This is the cover on the left flank of the sprayer's body. It keeps mud off the side wall and comes off for service. One per robot, 20 a year.

Use x forward from the rocker pivots, z up from the ground, and the cover's outer face as zero depth. The body wall is 25 mm behind that face. It has holes for M5 studs at x −370 and 25, z 495 and 590, with nuts on the inside. A loose spacer on each stud, 12 mm across and 23.5 mm long, fills the space between cover and wall, so that the nuts can be tightened without bending the cover.

A post ends at x −410 and an arch leg begins at x 55; leave a visible, even gap to both. The deck is at z 620. The body's floor edge at z 475 should be hidden.

The rear tyre, 386 mm across, runs in the same plane as the cover. At its highest its centre is at x −304, z 219. Keep at least 12 mm from it, for mud. The cover is hosed down and sometimes kicked.

The cover is light and often wet, so I make it from 1.5 mm 5052, laser-cut with one fold. It runs from x −407.5 to 52.5, which leaves 2.5 mm to post and arch.

The top edge, at z 614, is folded inward by 24.5 mm. That stiffens the long edge and roofs the space behind it, ending 0.5 mm short of the body wall.

The tyre shapes the bottom edge. Most of it is level at z 441, well below the floor's edge. From x −300 to the rear it slopes down to z 404 and covers more of the corner. At its closest, the slope passes the raised tyre by 15 mm.

Four 5 mm holes take pressed-in studs, so no screw heads show outside and the nuts are reached from within the body. There is also a slot, 72 × 2.5 mm, near the front.

The model, in build123d:

```python
"""Left panel. Its outer face lies on y = 0."""

from build123d import *

SKIN = 1.5
TUBE = 25
SKIRT_Z = 404
POST_X = -422.5
PANEL_TOP, PANEL_LOW, PANEL_KNEE, PANEL_GAP = 614, 441, -300, 2.5
PANEL_STUDS = [(x, z) for x in (-370, 25) for z in (495, 590)]
PANEL_SLOT = (-24, 515, 72, 2.5)
ARCH_REAR = 55


def beside(path, gap, closed=False):
    """The polyline that runs gap to the left of path."""
    points = [Vector(p) for p in path]
    normals = [Vector(0, 0, 1).cross(b - a).normalized() for a, b in zip(points, points[1:] + points[:1])]
    pairs = zip(normals[-1:] + normals[:-1], normals) if closed else zip(normals[:1] + normals[:-1], normals[:-1] + normals[-2:-1])
    return [p + (m + n) * (gap / (1 + m.dot(n))) for p, (m, n) in zip(points, pairs)]


def folded(path, t, plane=Plane.XY):
    """The edge of a sheet t thick that lies to the left of path, bent with an inside radius of t."""
    near, far = [Vector(p) for p in path], beside(path, t)
    with BuildSketch(plane) as edge:
        Polygon(*near, *far[::-1], align=None)
        for k in range(1, len(path) - 1):
            turns_left = (near[k] - near[k - 1]).cross(near[k + 1] - near[k]).Z > 0
            for corner, radius in ((near[k], 2 * t if turns_left else t), (far[k], t if turns_left else 2 * t)):
                fillet(edge.vertices().sort_by_distance(corner)[0], radius)
    return edge.sketch


rear, front = POST_X + TUBE / 2 + PANEL_GAP, ARCH_REAR - PANEL_GAP
with BuildPart() as panel:
    extrude(folded([(0, SKIRT_Z), (0, PANEL_TOP), (0.5 - TUBE, PANEL_TOP)], SKIN, Plane.YZ.offset(rear)), front - rear, dir=(1, 0, 0))
    with BuildSketch(Plane.XZ):
        Polygon((rear, SKIRT_Z), (front, SKIRT_Z), (front, PANEL_LOW), (PANEL_KNEE, PANEL_LOW), align=None)
        with Locations(PANEL_SLOT[:2]):
            SlotOverall(*PANEL_SLOT[2:])
        with Locations(*PANEL_STUDS):
            Circle(5 / 2)
    extrude(amount=SKIN, mode=Mode.SUBTRACT)

result = panel.part
```
